We need 200,000 first-stage pinions a year for a tiny servo, each driving a 42-tooth nylon wheel (module 0.15, 20°, profile shift -0.45) at 4.2 to 1 with the axes 3.9 mm apart. Taking the pinion's underside as zero, the wheel's teeth lie from 0.15 to 0.75 mm, the motor's 0.6 mm shaft ends at 0.9 mm with a knurl 0.68 mm across, the motor's nose is 0.1 mm below, and another gear's rim passes overhead at 1.85 mm. It carries 0.25 mN m at stall, reverses constantly, turns at 19,200 rpm at full servo speed, and must not slip on the shaft in damp air or between -10 and 60 °C.

A ratio of 4.2 against 42 teeth means 10 teeth. That few would be undercut, so the profile is shifted out by 0.45 module. The shift matches the wheel's and keeps the centres at 3.9 mm. It also leaves 0.32 mm of wall between the tooth root and the bore.

The load is small: 0.25 / 0.75 = 0.33 N at the teeth. Grip on the shaft matters more. Acetal takes up little water, so the fit stays tight in the damp. The bore is 0.59 mm, and the ridges of the knurl bite 0.045 mm into it.

The pinion is injection moulded. The bore is blind, 0.9 mm deep, under a closed end 0.6 mm thick. A pin gate in the middle of that end fills all the teeth alike. The overall length of 1.5 mm stays 0.35 mm below the rim overhead, and a small chamfer leads the shaft in.

CAD program (CadQuery, mm):

```python
"""Motor pinion."""

import math
import cadquery as cq

LEAD_IN = 0.15
PRESSURE_ANGLE, BACKLASH, ROOT_ROUND = 20, 0.02, 0.38  # degrees, mm, modules
MOTOR_PINION = (0.15, 10, 0.45, 0.95, 1.35)
MOTOR_PINION_Z = (9.7, 10.6, 11.2)  # from the bottom of the servo's case: underside, end of the shaft, closed top. The pinion itself is drawn with its underside at zero
PINION_PRESS = 0.01
MOTOR_SHAFT_D = 0.6


def polar(radius, degrees):
    return (radius * math.cos(math.radians(degrees)), radius * math.sin(math.radians(degrees)))


def gear_plan(gear):
    """Involute teeth with round roots, the first on +x."""
    module, teeth, shift, addendum, dedendum = gear
    pressure, step = math.radians(PRESSURE_ANGLE), 360 / teeth
    pitch = module * teeth / 2
    base, root, tip = pitch * math.cos(pressure), pitch + module * (shift - dedendum), pitch + module * (shift + addendum)
    thickness = module * (math.pi / 2 + 2 * shift * math.tan(pressure)) - BACKLASH / 2

    def half_angle(radius):
        roll = math.acos(min(base / radius, 1))
        return math.degrees(thickness / (2 * pitch) + math.tan(pressure) - pressure - math.tan(roll) + roll)

    foot = root + ROOT_ROUND * module
    radii = [foot + (tip - foot) * k / 5 for k in range(6)]
    plan = cq.Workplane("XY").moveTo(*polar(foot, -half_angle(foot)))
    for middle in (k * step for k in range(teeth)):
        rising = [polar(r, middle - half_angle(r)) for r in radii]
        falling = [polar(r, middle + half_angle(r)) for r in reversed(radii)]
        plan = (
            plan.spline(rising[1:], includeCurrent=True)
            .lineTo(*falling[0])
            .spline(falling[1:], includeCurrent=True)
            .threePointArc(polar(root, middle + step / 2), polar(foot, middle + step - half_angle(foot)))
        )
    return plan.close()


under, shaft_end, top = MOTOR_PINION_Z
bore = cq.Workplane("XY").circle((MOTOR_SHAFT_D - PINION_PRESS) / 2).extrude(shaft_end - under)
pinion = (
    gear_plan(MOTOR_PINION)
    .extrude(top - under)
    .cut(bore)
    .faces("<Z")
    .edges(cq.selectors.RadiusNthSelector(-1))
    .chamfer(LEAD_IN / 2)
)

result = pinion
```
